Two front posts, 3,000 a year, join a helium compressor's base to the tray 410 mm above it, and one design serves both sides. With x from the cabinet's middle, depths from the posts' front face and heights from the base, M6 bolts come through base and tray at x = 125 and 222 mm, 15 deep; 4.2 mm screws for a corner cover pass at x = 120 and 222, heights 35 and 375, a grille keeps x < 100, and a side cover bears at x = 244, the corner before 24 deep slanting in by 12°. A fore-and-aft brace hangs on an M6 stud at x = 244, 40 deep, height 385 on the left and 25 on the right; sideways each post takes 340 N at its top, a third of (26 + 34 + 43) kg × 9.81 m/s² (electrics, top load, pump).

Both ends are alike, so the post turned over fits the other side, and the stud's hole moves from height 385 to 25 as the brace needs. It is laser cut and folded from 2 mm DC01 sheet, then powder coated, except where its ends bear on base and tray: these faces stay bare, as they carry the frame's protective earth. Each end folds back into a 26 mm flange with two pressed-in M6 nuts, so the bolts need no second spanner. The face is about 130 mm wide because no brace helps across the cabinet: with both ends held square it sees 340 N × 205 mm / (2 × 130² / 6 mm³) = 12 MPa. The flanges that pass this force on are softer, so the sideways case is to be tested. The outer edge folds back by 78° and then by 12°, to 50 mm deep. It follows the slanted corner, backs the side cover and gives the brace's stud a flat seat.

The part in OpenSCAD (millimetres):

```openscad
// Front upright. Drawn as the left-hand one, seen from behind: its front face on y = 0, its depth toward -y, and z = 0 at its middle height, 205 above the base.
// Both ends are alike, so it serves either side; its outer flange follows the cabinet's slanted corner (the cheek) and backs the side cover.

$fn = 96;
eps = 0.01;

CLEAR_M5 = 5.5;  // clearance hole
CLINCH_HOLE_M6 = 8.75;
M6 = 6;
WIDTH = 495;
COVER_Z = 278;
COVER_WALL = 3.5;
COVER_SEAM_Y = -228;
LAP = 6;
CHEEK = 12;
CHEEK_Y = COVER_SEAM_Y - LAP;
CORNER_BOSSES = [for (x = [120, 222], z = [-170, 170]) [x, z]];
GRILLE_Y = -261;
GRILLE_T = 3;
CASTOR_H = 70;
BASE_T = 3;
SHEET = 2;
DECK = CASTOR_H + BASE_T;
FRAME_X = WIDTH / 2 - COVER_WALL;
FRAME_FRONT = GRILLE_Y + GRILLE_T;
FRONT_X = 235;  // half the frame's width between the cheeks
UPRIGHT_SIDE = 50;  // the depth of an upright
TRAY_Z = 2 * COVER_Z - DECK;
FRONT_FLANGE = 26;
FRONT_BOLT = 15;
UPRIGHT_X = 104;
FRONT_BOLT_XS = [125, 222];
BRACE_FRONT = [FRAME_X, -218, -180];

function heading(a, b) = atan2(b.y - a.y, b.x - a.x);
function normal(angle) = [-sin(angle), cos(angle)];

// A line beside the points at distance k to the left, its middle line bent to radius r.
function beside(points, r, k) =
    let (n = len(points) - 1)
    [
        points[0] + k * normal(heading(points[0], points[1])),
        for (i = [1 : n - 1])
            let (
                start = heading(points[i - 1], points[i]),
                turn = (heading(points[i], points[i + 1]) - start + 540) % 360 - 180,
                s = sign(turn),
                centre = points[i] + s * r / cos(turn / 2) * normal(start + turn / 2),
                steps = ceil(abs(turn) / 360 * $fn)
            )
            for (j = [0 : steps])
                centre + (k - s * r) * normal(start + turn * j / steps),
        points[n] + k * normal(heading(points[n - 1], points[n]))
    ];

// The section of a bent strip about its middle line; the inside radius is one thickness.
module strip(points, t) {
    left = beside(points, 1.5 * t, t / 2);
    right = beside(points, 1.5 * t, -t / 2);
    polygon(concat(left, [for (i = [len(right) - 1 : -1 : 0]) right[i]]));
}

module drill(d, depth) {
    translate([0, 0, -eps])
        cylinder(d = d, h = depth + 2 * eps);
}

// How far the sides have drawn in there.
function cheek(y) = (CHEEK_Y - y) * tan(CHEEK);

// The flange at the lower end, folded toward -y.
module end_flange() {
    end = DECK - COVER_Z;
    translate([UPRIGHT_X, 0, 0])
        rotate([90, 0, 90])
            linear_extrude(FRONT_X - UPRIGHT_X)
                strip([
                    [-SHEET / 2, end + 3 * SHEET],
                    [-SHEET / 2, end + SHEET / 2],
                    [-FRONT_FLANGE, end + SHEET / 2]
                ], SHEET);
}

face = -SHEET / 2;
side = FRAME_X - SHEET / 2;
kink = FRAME_FRONT - CHEEK_Y - SHEET / 2;

module upright() {
    difference() {
        union() {
            linear_extrude(2 * (COVER_Z - DECK - 2 * SHEET), center = true)
                strip([
                    [UPRIGHT_X, face],
                    [side - cheek(FRAME_FRONT), face],
                    [side, kink],
                    [side, -UPRIGHT_SIDE]
                ], SHEET);
            end_flange();
            mirror([0, 0, 1]) end_flange();
        }

        // both ends take clinch nuts
        for (x = FRONT_BOLT_XS)
            translate([x, -FRONT_BOLT, DECK - COVER_Z])
                drill(CLINCH_HOLE_M6, TRAY_Z - DECK);

        for (p = CORNER_BOSSES)
            translate([p[0], 0, p[1]])
                rotate([90, 0, 0])
                    drill(CLEAR_M5, SHEET);

        translate([FRAME_X, FRAME_FRONT - BRACE_FRONT.y, -BRACE_FRONT.z])
            rotate([0, -90, 0])
                drill(M6, SHEET);
    }
}

upright();
```
